- Visible top cover of a robotic mower. It lies over a sealed housing, so it sheds rain and sun but seals nothing.
- Datum: the lawn under the main cutter's axis; x left, y rear, z up, in mm.
- Housing roof below: about z 232 at (0, 0) and 220 at (±100, 50).
- Seats in the housing, reached by a screwdriver from below: (±135, −20, 176) and (±120, 90, 209), each at the foot of an 8.5 mm well.
- Leave openings for the head's saddle in front (half outline at its top 56/−125, 57/−30, 48/−24; flanks lean 20 to 27°), the keypad (half outline 43/47, 64/85, 35/137) and a 23 × 12 rain sensor pad at (0, 12.5).
- The flange of the head's neck lies on the saddle. Reach into the notch at its rear (half outline 27/−28, 22/−34).
- A separate rear cover begins at a seam from (±50, 98) to (±122, 207).
- The lower edge holds down the side lights: z 154 at y −36, rising rearward at 14°.
- Stay within x ±217. Load: a hand's push.
- 60,000 a year.

This is a large visible skin that stands in the sun for years, so it is moulded in ASA, coloured through. The wall is 2.5 mm, which leaves about 4.5 mm of air over the housing.

Four bosses, 7 mm across at their mouths, reach down into the housing's wells and take 3.5 mm tapping screws from below. No screw head shows on top, and no water stands in one. The bosses' walls are about 2.4 mm thick where they meet the 2.5 mm skin, far over the usual 60% (1.5 mm), and under a plain skin four sink marks would show on the roof. So each boss rises from a round recess 0.8 mm deep in the skin's underside: it leaves a groove 2 mm wide round the boss, and the bore's core pin runs 0.8 mm into the skin. The skin is 1.7 mm thick there, and the largest ball that fits into a root is about 2.8 mm across instead of 3.3 mm, close to the skin's own 2.5 mm.

The keypad opening is 0.4 mm larger than the panel all round, and the rain pad's 0.5 mm. The head's saddle gets 0.6 mm. The rear is cut away along the seam, so the shell is a saddle shape, open at the back.

The roof meets the sloping flanks in a 9 mm radius. The lower edge follows the given line, where it traps the side lights, and sweeps up in a large curve toward its front tip.

The model, in FreeCAD:

```python
"""Main shell."""

import math
import FreeCAD as App
import Part
from FreeCAD import Vector

WALL = 2.5
DRAFT = 1
FINE = 0.6  # draft of ribs, bosses and bores
SEAL_GAP = 1.2
BELT = [(-340, 126), (-278, 126), (-185, 162), (-96, 162), (-36, 145), (356, 245)]
DOME = [(-150, 165, 0.43, 17, 88), (-100, 200, 0.52, 19, 87), (-50, 226, 0.56, 16, 84), (0, 239.5, 0.56, 5.5, 80), (50, 245, 0.52, 0.7, 80),
        (100, 247.3, 0.44, 0, 80), (150, 248, 0.38, 0, 80), (200, 245.8, 0.36, 0, 80), (250, 239, 0.35, 0, 80), (300, 230, 0.34, 0, 80)]
DOME_X, KNEE, SCALLOP = (0, 22, 40, 52, 60, 68, 76, 85, 100, 125, 155, 190, 230), (70, 36), (28, 170)  # knee: x and width; scallop: its inner and its outer slope's width
FLANKS = [(0, -130, 181, 14, 41), (197, -38, 154, 28, 42), (197, 124, 194, 26, 31), (65, 207, 215, 22, 16), (45, 246, 221, 12, 30)]
SHOULDER = 9
SHELL_EDGE = 9
SHELL_TIP = -92
SHELL_SWEEP = 45
TONGUE = [(28, -22, 1), (20, -32, 3), (-20, -32, 3), (-28, -22, 1)]  # the shell reaches into the notch of the neck's flange
SADDLE = [(56, -125, 206, 3, 27), (57, -30, 227, 8, 20), (48, -24, 228, 8, 20)]
REAR_SEAM = [(50, 98, 0), (122, 207, 0), (122, 290, 0)]
SHELL_SCREWS = [(135, -20, 176), (120, 90, 209)]
ROOT_RECESS = (11.5, 0.8)  # in the skin's underside at each boss: across and deep
RAIN_AT = (4, 12.5, 242)
KEYPAD_PLAN = [(43, 47, 8), (64, 85, 8), (35, 137, 10)]
FLAT = App.Placement()
SIDE = App.Placement(Vector(), App.Rotation(Vector(1, 1, 1), 120))  # x runs along y, y along z


def tan(degrees):
    return math.tan(math.radians(degrees))


def pairs(points):
    """Each point and its twin on the other side."""
    return [(side * x, *rest) for x, *rest in points for side in (1, -1) if x or side > 0]


def both(half):
    """A whole outline from its half on +x."""
    return [*half, *((-x, *rest) for x, *rest in reversed(half) if x)]


def rect(x0, x1, y0, y1, r=0):
    return [(x0, y0, r), (x1, y0, r), (x1, y1, r), (x0, y1, r)]


def height(line, y):
    (y0, z0), (y1, z1) = next((a, b) for a, b in zip(line, line[1:]) if y <= b[0])
    return z0 + (z1 - z0) * (y - y0) / (y1 - y0)


def outline(points, z=0, inset=0, shrink=None):
    """A closed wire through (x, y, corner radius), moved inward by inset; shrink comes off the radii."""
    count, spots = len(points), [Vector(p[0], p[1], z) for p in points]
    shrink = inset if shrink is None else shrink
    turn = math.copysign(1, sum(a.cross(b).z for a, b in zip(spots, spots[1:] + spots[:1])))
    ways = [(b - a).normalize() for a, b in zip(spots, spots[1:] + spots[:1])]
    corners = []
    for k in range(count):
        a, b = ways[k - 1], ways[k]
        sine = a.cross(b).z
        corner = spots[k] + (b - a) * (inset * turn / sine)
        r = points[k][2] if len(points[k]) > 2 else 0
        r = r and max(r - shrink * math.copysign(1, sine * turn), 0.3)
        half = a.getAngle(b) / 2
        corners.append((corner - a * (r * math.tan(half)), corner + (b - a).normalize() * (r / math.cos(half) - r), corner + b * (r * math.tan(half)), r))
    edges = []
    for here, there in zip(corners, corners[1:] + corners[:1]):
        if here[3]:
            edges.append(Part.Arc(*here[:3]).toShape())
        edges.append(Part.LineSegment(here[2], there[0]).toShape())
    return Part.Wire(edges)


def peg(at, d, z0, z1):
    """A round post or hole, d across at z0, that narrows toward z1."""
    return Part.makeCone(d / 2, d / 2 - (z1 - z0) * tan(FINE), z1 - z0, Vector(at[0], at[1], z0))


def boss(at, screw, mouth, root):
    """A cored boss whose wall thickens from its mouth to its root."""
    lean = (root - mouth) * tan(FINE)
    post = Part.makeCone(screw, screw + lean, root - mouth, Vector(at[0], at[1], mouth))
    return post.cut(peg(at, 0.8 * screw, mouth, root))


def slab(points, x0, x1, on=SIDE, inset=0):
    solid = Part.Face(outline(points, x0, inset)).extrude(Vector(0, 0, x1 - x0))
    solid.Placement = on
    return solid


def under(line, rise=0):
    """All that lies under a line (y, z)."""
    return slab([*((y, z + rise) for y, z in line), (line[-1][0], -20), (line[0][0], -20)], -320, 320)


def one(shape):
    return max(shape.Solids, key=lambda s: s.Volume)


def leaning(half, z0, z1, inset=0):
    """A solid with flat flanks through the points (x, y, z, corner radius, lean of the flank that follows), mirrored; a blunt front stands nearly upright."""
    points = both(half)
    leans = [p[4] for p in half] + [p[4] for p in reversed(half[:-1])] + [DRAFT]
    wires = []
    for z in (z0, z1):
        lines = []
        for a, b, lean in zip(points, points[1:] + points[:1], leans):
            start, end = (Vector(p[0], p[1], 0) for p in (a, b))
            inward = Vector(0, 0, 1).cross(end - start).normalize()
            start, end = (q + inward * ((z - p[2]) * tan(lean) + inset / math.cos(math.radians(lean))) for q, p in ((start, a), (end, b)))
            lines.append((start, end - start))
        spots = [p + u * ((q - p).cross(v).z / u.cross(v).z) for (p, u), (q, v) in zip(lines[-1:] + lines, lines)]
        wires.append(outline([(s.x, s.y, p[3]) for s, p in zip(spots, points)], z, shrink=inset))
    return Part.makeLoft(wires, True, True)


def dome_z(x, crown, slope, depth, valley):
    """The crown runs over a soft knee into the wing, which is scooped out beside the saddle."""
    knee, soft = KNEE
    fall = (math.hypot(x - knee, soft) + math.hypot(x + knee, soft)) / 2 - math.hypot(knee, soft)
    return crown - slope * fall - depth * math.cos(min(abs(x - valley) / SCALLOP[x > valley], 1) * math.pi / 2) ** 2


def vault(inset):
    """All that lies under the smooth roof, or under one that is inset lower."""
    wires = []
    for k, (y, *row) in enumerate(DOME):
        before, after = DOME[max(k - 1, 0)], DOME[min(k + 1, len(DOME) - 1)]
        half = []
        for x in DOME_X:
            across = (dome_z(x + 8, *row) - dome_z(abs(x - 8), *row)) / 16
            along = (dome_z(x, *after[1:]) - dome_z(x, *before[1:])) / (after[0] - before[0])
            half.append(Vector(x, y, dome_z(x, *row) - inset * math.sqrt(1 + across ** 2 + along ** 2)))
        points = [Vector(-p.x, p.y, p.z) for p in half[:0:-1]] + half
        crest = Part.BSplineCurve()
        crest.interpolate(Points=points, Parameters=[p.x for p in points])
        feet = [points[-1], Vector(DOME_X[-1], y, 60), Vector(-DOME_X[-1], y, 60), points[0]]
        wires.append(Part.Wire([crest.toShape(), *Part.makePolygon(feet).Edges]))
    return Part.makeLoft(wires, True, False, False, 8)


def skin(inset, soft=True):
    body = one(leaning(FLANKS, 128, 256, inset).common(vault(inset)))
    if not soft:
        return body
    roof = max(body.Faces, key=lambda f: f.CenterOfMass.z)
    return one(body.makeFillet(SHOULDER - inset, roof.Edges))


def shell_edge():
    """All that lies under the shell's lower edge, which is rounded at its tip and sweeps round the belt line's last corner."""
    tip, (low, foot), (tail, top) = (SHELL_TIP, height(BELT, SHELL_TIP) + SHELL_EDGE), *BELT[-2:]
    return slab([(tip[0] + 4, 230), (*tip, 4), (low, foot + SHELL_EDGE, SHELL_SWEEP), (tail, top + SHELL_EDGE), (tail, 100), (-170, 100), (-170, 230)], -320, 320)


shell = one(skin(0).cut(skin(WALL)).cut(under(BELT, SEAL_GAP + WALL + 0.2)))

# Recesses thin the skin round each boss and under its bore, so that no sink marks show on top
recess_roof = skin(WALL - ROOT_RECESS[1], False)
boss_roof = skin(1.2, False)
shell = shell.cut([one(peg(p, ROOT_RECESS[0], p[2], p[2] + 24).common(recess_roof)) for p in pairs(SHELL_SCREWS)])
shell = shell.fuse([one(boss(p, 3.5, p[2], p[2] + 24).common(boss_roof)) for p in pairs(SHELL_SCREWS)]).removeSplitter()

saddle = leaning(SADDLE, 140, 245, -0.6).cut(slab(TONGUE, 228, 250, FLAT))
shell = shell.cut([shell_edge(), saddle, slab(both(REAR_SEAM), 150, 260, FLAT)])
shell = shell.cut(slab(both(KEYPAD_PLAN), 200, 260, FLAT, -0.4))
shell = shell.cut(slab(rect(-12, 12, RAIN_AT[1] - 6.5, RAIN_AT[1] + 6.5, 3.5), 230, 250, FLAT))

result = shell
Part.show(result)
```
